A vacuum chamber's viewport needs its transparent disc, 1,000 a year. It closes, vacuum-tight, a thin Kovar sleeve (about 5 ppm/K) whose inside is a cone, 25° from the axis: 47.26 mm across at the mouth, which is the datum, narrowing toward the chamber and straight for 6.7 mm. It may not stand out of the mouth. The atmosphere pushes it into the cone at 1 bar with vacuum behind, and it is baked to 350 °C. It must pass 80% of light from 400 to 1,000 nm over a 40 mm view, which the joint may not reach.

Expansion decides the glass: a borosilicate sealing grade, Corning 7056, at 5.15 ppm/K follows Kovar, so the disc can be fused in. The grade governs the order, since true 3.3 glass would crack in this sleeve. Two bare polished faces lose about 8% by reflection, so no coating is needed.

The edge is a 25° cone that lies in the sleeve without a gap, and air pressure holds it there. At 3.5 mm thick, the disc sees 1.2 × 0.1 × (22.8/3.5)² = 5 MPa, under the 7 MPa I allow for lasting load; 2.5 mm would give 10 MPa. That thickness puts the vacuum face at 44 mm across, so the fused rim stays 2 mm outside the view. A 0.3 mm chamfer protects the wide edge from chipping.

The blank is pressed, with the cone as its draft, then annealed, ground, lapped and polished before fusing.

CAD program (build123d, mm):

```python
"""Window."""

from math import radians, tan
from build123d import *

FLARE = 25
SEAT_D = 44                             # its vacuum face: the fused rim lies 2 outside the view
GLASS_T, GLASS_CHAMFER = 3.5, 0.3       # 5 MPa at most under 1 bar
TAPER = 2 * tan(radians(FLARE))         # diameter gained in a millimetre of flare
MOUTH_D = SEAT_D + TAPER * GLASS_T
GLASS_D = MOUTH_D - TAPER * GLASS_CHAMFER
GLASS_EDGE = ((GLASS_D - 2 * GLASS_CHAMFER, 0), (GLASS_D, GLASS_CHAMFER), (SEAT_D, GLASS_T))


def half_section(*corners):
    """Corners of a round piece, from (diameter, z) to (radius, z)."""
    return [(d / 2, z) for d, z in corners]


with BuildPart() as window:
    # the edge is a cone: it lies in the flare without a gap, and the air presses it in
    with BuildSketch(Plane.XZ):
        Polygon(*half_section((0, 0), *GLASS_EDGE, (0, GLASS_T)), align=None)
    revolve(axis=Axis.Z)

result = window.part
```
